On top of a delivery robot's mast sits a head with a touch screen. This part is its rear housing. Datum: middle of the screen's face, x across, y up the screen, z back.

- Screen frame: meets it at z 8, 290 × 198 mm, corners R15. Five M3 screws from behind at (±131, 85), (0, 86), (±131, −85).
- Mast: leans 24° to the screen. Its top, 212 × 28 mm, is centred at y −85, z 71. Four M5 screws stand in line across at x ±37 and ±89.5, with a 22 mm cable hole near the middle. A steel plate, 24 × 194 mm, lies inside under the screw heads.
- Two speakers, 64 mm square, at x ±50, z 46, facing back; screws on 53 × 53 mm.
- Stop button: 16 mm thread, top edge, x −88, z 21.
- Push of 150 N at the very top, on the stop button, 209 mm above the mast.
- 500 a year.

Thirteen screw bosses, two grilles and a shape that narrows from 290 mm to the mast's 212 mm would take much hand work in sheet. At 500 a year, over several years, a mould for ABS pays. It opens along z, and the bosses and wells have draft for that.

Walls are 3 mm. The push gives 31 N m at the mast; over the 14 mm from the screw line to the mast's edge that is 2.2 kN, spread along 212 mm; how the floor bears it is to be tested. Two ribs beside the steel plate tie the floor to the back. They are 1.6 mm thick at the free edge and stay thinner than the wall at the root, to limit sink marks.

The frame's screws sit in deep wells, driven from behind. Each speaker has four bosses and a grille of 43 holes, 3 mm each, which the mould forms. The mast's holes, the cable hole and the 16.5 mm button hole lie across the pull, so a jig drills them and the mould needs no slides.

CAD program (build123d, mm):

```python
"""Head shell."""

import functools
import math
from build123d import *

SIDES = (-1, 1)  # left, right; or bottom, top
CLEAR = {3: 3.4, 4: 4.5, 5: 5.5, 6: 6.6, 8: 9, 10: 11}
PANEL_HOLE = 16.5
MAST_X = -311
MAST_TOP = 1101
PORTS = (37, 89.5)
MAST_LEAD_HOLE = 20
TILT, HEEL_X, HEAD_HALF, HEAD_HIGH, HEAD_R, HEAD_DEEP, HEAD_WALL, SEAM = 24, -343, 144, 98, 14, 42, 3, 8
NECK = [(0, 144, 98, 33, 144, 14), (13, 125, 97, 36.5, 142, 12), (29, 112, 94, 39.3, 139, 9), (46, 106, 90, 41, 135, 6)]
HEAD_SCREWS = [(-131, 85), (0, 86), (131, 85), (-131, -85), (131, -85)]
HEAD_BOSS_Z, HEAD_RIB_X, HEAD_RIB_Z, HEAD_RIB_T = 12, 99.5, 32, 1.6
SPEAKER_X, GRILLE, GRILLE_HOLE = 50, [(0, 1), (11, 8), (21, 14), (31, 20)], 3  # rings: radius, holes
SPEAKER_Z, SPEAKER_HOLES = 46, 53
ESTOP_X = -88
ESTOP_Z = 21
HEAD_LEAD_X = -2
BACK = Vector(math.cos(math.radians(TILT)), 0, -math.sin(math.radians(TILT)))
ALONG = Vector(-BACK.Z, 0, BACK.X)
HEAD = Plane(origin=Vector(HEEL_X, 0, MAST_TOP) + ALONG * HEAD_HIGH - BACK * HEAD_DEEP, x_dir=(0, 1, 0), z_dir=BACK)


def grid(x, y, dx, dy):
    """The four corners of a dx by dy pattern about x, y."""
    return [(x + i * dx / 2, y + j * dy / 2) for i in SIDES for j in SIDES]


PORT_PLACES = [j * y for j in SIDES for y in PORTS]
SPEAKER_SCREWS = [p for i in SIDES for p in grid(i * SPEAKER_X, 0, SPEAKER_HOLES, SPEAKER_HOLES)]


def turned(*points):
    """A solid of revolution about z, from (radius, z) corners."""
    with BuildPart(mode=Mode.PRIVATE) as body:
        with BuildSketch(Plane.XZ):
            with BuildLine():
                Polyline(*points, close=True)
            make_face()
        revolve(axis=Axis.Z)
    return body.part


def head_ring(z, inset):
    with BuildSketch(Plane.XY.offset(z), mode=Mode.PRIVATE) as ring:
        RectangleRounded(2 * (HEAD_HALF - inset), 2 * (HEAD_HIGH - inset), HEAD_R - inset)
    return ring.sketch.face()


def neck_ring(behind, low_half, top_y, top_z, top_half, radius, wall):
    """One section of the neck, drawn in by wall. Its lower edge lies on the mast's top, or on the floor inside."""
    share = behind / NECK[-1][0]
    low = HEAD.to_local_coords(Vector(HEEL_X + behind - wall * (0.2 + 0.65 * share), 0, MAST_TOP + wall))
    top = Vector(0, top_y - wall * (1 - 0.6 * share), top_z - wall * (0.3 + 0.65 * share))
    side = wall * (1.15 if 0 < share < 1 else 1)
    high = (top - low).length
    with BuildSketch(Plane(origin=low, x_dir=(1, 0, 0), z_dir=Vector(1, 0, 0).cross(top - low)), mode=Mode.PRIVATE) as ring:
        Polygon((side - low_half, 0), (low_half - side, 0), (top_half - side, high), (side - top_half, high), align=None)
        fillet(ring.vertices(), radius - wall)
    return ring.sketch.face()


@functools.cache
def head_body(wall=0, start=SEAM):
    """The head behind the seam, drawn in by wall: a rim round the screen, and a neck that flows into the mast."""
    rings = [neck_ring(*row, wall) for row in NECK]
    with BuildPart(mode=Mode.PRIVATE) as body:
        loft([head_ring(start, wall - 1), rings[0]], ruled=True)
        loft(rings)
    return body.part


def back_z(y):
    """How far the outside of the head's back lies behind the screen's face."""
    low = HEAD.to_local_coords(Vector(HEEL_X + NECK[-1][0], 0, MAST_TOP))
    return low.Z + (y - low.Y) * (NECK[-1][3] - low.Z) / (NECK[-1][2] - low.Y)


def cone(radius, low, high, draft=0.5):
    """A boss or core pin that is radius at z = low and widens toward z = high."""
    return turned((0, low), (radius, low), (radius + abs(high - low) * math.tan(math.radians(draft)), high), (0, high))


def head_screw_wells():
    with BuildPart(mode=Mode.PRIVATE) as wells:
        with Locations(*HEAD_SCREWS):
            add(cone(3.1, HEAD_BOSS_Z + 2.5, 2 * HEAD_DEEP))
    return wells.part


@functools.cache
def head_moulding():
    """The head shell as it leaves the mould."""
    seat = SPEAKER_Z + 0.8
    with BuildPart(mode=Mode.PRIVATE) as inside:
        with Locations(*HEAD_SCREWS):
            add(cone(5, HEAD_BOSS_Z, 2 * HEAD_DEEP))
        with Locations(*SPEAKER_SCREWS):
            add(cone(3, seat, 2 * HEAD_DEEP))
        with BuildSketch(Plane.XY.offset(HEAD_RIB_Z)):  # two ribs tie the floor, beside the head plate, to the back
            with GridLocations(2 * HEAD_RIB_X, 0, 2, 1):
                Rectangle(HEAD_RIB_T, 2 * HEAD_HIGH)
        extrude(amount=2 * HEAD_DEEP - HEAD_RIB_Z, taper=-0.5)
        add(head_body(HEAD_WALL / 2), mode=Mode.INTERSECT)
    with BuildPart(mode=Mode.PRIVATE) as shell:
        add(head_body())
        add(head_body(HEAD_WALL, SEAM - 1), mode=Mode.SUBTRACT)
        extrude(head_ring(SEAM, HEAD_WALL / 2 - 1), amount=2, both=True, mode=Mode.SUBTRACT)  # step for the bezel's lip
        add(inside.part)
        add(head_screw_wells(), mode=Mode.SUBTRACT)
        with Locations(*[(x, y, HEAD_BOSS_Z) for x, y in HEAD_SCREWS]):
            Hole(CLEAR[3] / 2, 3)
        for x, y in SPEAKER_SCREWS:
            with Locations((x, y)):
                add(cone(1.05, back_z(y) - HEAD_WALL, seat - 1, 0.3), mode=Mode.SUBTRACT)
        with BuildSketch(Plane.XY.offset(seat)):
            with GridLocations(2 * SPEAKER_X, 0, 2, 1):
                for radius, count in GRILLE:
                    with PolarLocations(radius, count):
                        Circle(GRILLE_HOLE / 2)
        extrude(amount=HEAD_DEEP, mode=Mode.SUBTRACT)
    return shell.part


def head_seat(x, y):
    """A place on the head's underside, in the head's coordinates, with z pointing down."""
    return HEAD.location.inverse() * Location((x, y, MAST_TOP), (180, 0, 0))


RIM_LEAN = math.atan(1 / (NECK[0][3] - SEAM))
ESTOP = Plane(origin=(ESTOP_X, HEAD_HIGH + 1 - (ESTOP_Z - SEAM) * math.tan(RIM_LEAN), ESTOP_Z), x_dir=(1, 0, 0), z_dir=(0, math.cos(RIM_LEAN), math.sin(RIM_LEAN)))
HEAD_DRILLED = [(head_seat(MAST_X, y), CLEAR[5]) for y in PORT_PLACES] + [(head_seat(MAST_X + HEAD_LEAD_X, 0), MAST_LEAD_HOLE + 2), (ESTOP.location, PANEL_HOLE)]

with BuildPart() as shell:
    add(head_moulding())
    for place, d in HEAD_DRILLED:
        with Locations(place):
            Hole(d / 2, HEAD_WALL + 0.5)

result = shell.part
```
